- Folding rear sight of a compass: holds the reading lens and an eye slit, and works the dial lock as it folds.
- Datum: its pin's axis, arm folded; x toward the dial, z up.
- Pin 2.5 mm, in a pocket 17.6 mm wide at its top, z = 2.5, and drafted 2° a side, so 17.4 mm wide at the pin; a spring washer needs 0.6 mm on each side.
- Folded, it rests on a ring at z = 13.5; a sighting wire hangs at z = 16.8.
- Lock lever: tail top at z = −0.7, x = 1.5 to 4.1, 5 mm wide. Press it down 1.1 mm when folded; leave it free above 45°.
- Raised 60°, the line of sight is level, 45 mm above the pin. The dial's scales are then at x = 46 to 51, z = 5, and should be 52 to 57 mm from the lens.
- Lens: 11.8 mm spigot, 14.4 mm flange.
- A finger pushes the tip with 10 N against the upright stop.
- Non-magnetic, outdoors; 100,000 a year.

Everything here can be folded from one strip, so the arm is C260 brass, 1.2 mm thick, from a progressive die, and blackened against glare. The bend has an inside radius of 1.2 mm, one thickness.

Two knuckles are curled 290° round the pin. They span 16.2 mm and leave 0.6 mm a side for the washers at the pin, with nothing to spare. From them a leg rises 13.5 mm, so the plate lies flat on the ring. Between them a tongue 3.2 mm wide reaches 1.8 mm below the pin's axis. It meets the lever 36° before the arm is down.

The lens hole, 12 mm, is 32 mm along the plate, which gives the wanted distance to the scales. The plate ends at 46 mm, with an open slit 1 mm wide and 5 mm deep. At 60° that slit stands 42 to 47 mm above the pin.

Against the stop, 10 N at the tip bends the leg with about 450 N mm, or 125 MPa.

The part in CadQuery (millimetres):

```python
"""Lens arm."""

import cadquery as cq

POCKET_Y = 8.8
REAR_Z = 9.5
BEZEL_Z = 15
BEZEL_H = 8
PIN_HOLE = 2.6
WAVE_H = 0.6
ARM_T, ARM_BEND, ARM_Y, ARM_L, ARM_W = 1.2, 1.2, 7.4, 46, 28
CURL, CURL_GAP, CAM_W, CAM_L, SLIT_L, SLIT_W = 290, 5.6, 3.2, 1.8, 5, 1  # knuckles, cam tongue and sight slit
CURL_R, CURL_Y, ARM_Z = PIN_HOLE / 2, POCKET_Y - WAVE_H - 0.1, BEZEL_Z + BEZEL_H - REAR_Z
ARM_X = CURL_R + ARM_T + ARM_BEND
ARM_OUTLINE = [(ARM_X, ARM_Y), (11, ARM_Y), (23.5, ARM_W / 2), (40, ARM_W / 2), (ARM_L, 8.5)]
LENS_X = 32
LENS_D = 12


def mirrored(points):
    """A path from its half on the +y side."""
    return points + [(x, -y) for x, y in reversed(points) if y]


def lens_plate():
    plate = cq.Workplane("XY", origin=(0, 0, ARM_Z)).polyline(mirrored(ARM_OUTLINE)).close().extrude(ARM_T)
    for (x, _), radius in zip(ARM_OUTLINE[1:], [8, 20, 12, 3]):
        plate = plate.edges("|Z").filter(lambda e: abs(e.Center().x - x) < 0.1).fillet(radius)
    return (
        plate.moveTo(ARM_L, 0)
        .slot2D(2 * SLIT_L, SLIT_W)
        .cutThruAll()
        .moveTo(LENS_X, 0)
        .circle(LENS_D / 2)
        .cutThruAll()
    )


foot = ARM_Z - ARM_BEND

# Two curled knuckles; the tongue between them presses the lock lever in the last 36 degrees
knuckle_y = (CURL_GAP / 2 + CURL_Y) / 2
knuckles = (
    cq.Workplane("XY")
    .pushPoints([(CURL_R + ARM_T / 2, side * knuckle_y) for side in (1, -1)])
    .rect(ARM_T, CURL_Y - CURL_GAP / 2)
    .revolve(CURL, (0, 0, 0), (0, 1, 0))
)
upright = (
    cq.Workplane("YZ", origin=(CURL_R, 0, 0))
    .polyline([(-CURL_Y, 0), (CURL_Y, 0), (ARM_Y, foot), (-ARM_Y, foot)])
    .close()
    .extrude(ARM_T)
    .moveTo(0, 0)
    .rect(CAM_W, 2 * CAM_L)
    .extrude(ARM_T)
)
bend = (
    cq.Workplane("XY", origin=(ARM_X, 0, foot))
    .moveTo(-ARM_BEND - ARM_T / 2, 0)
    .rect(ARM_T, 2 * ARM_Y)
    .revolve(90, (0, 0, 0), (0, 1, 0))
)

result = upright.union(knuckles).union(bend).union(lens_plate())
```
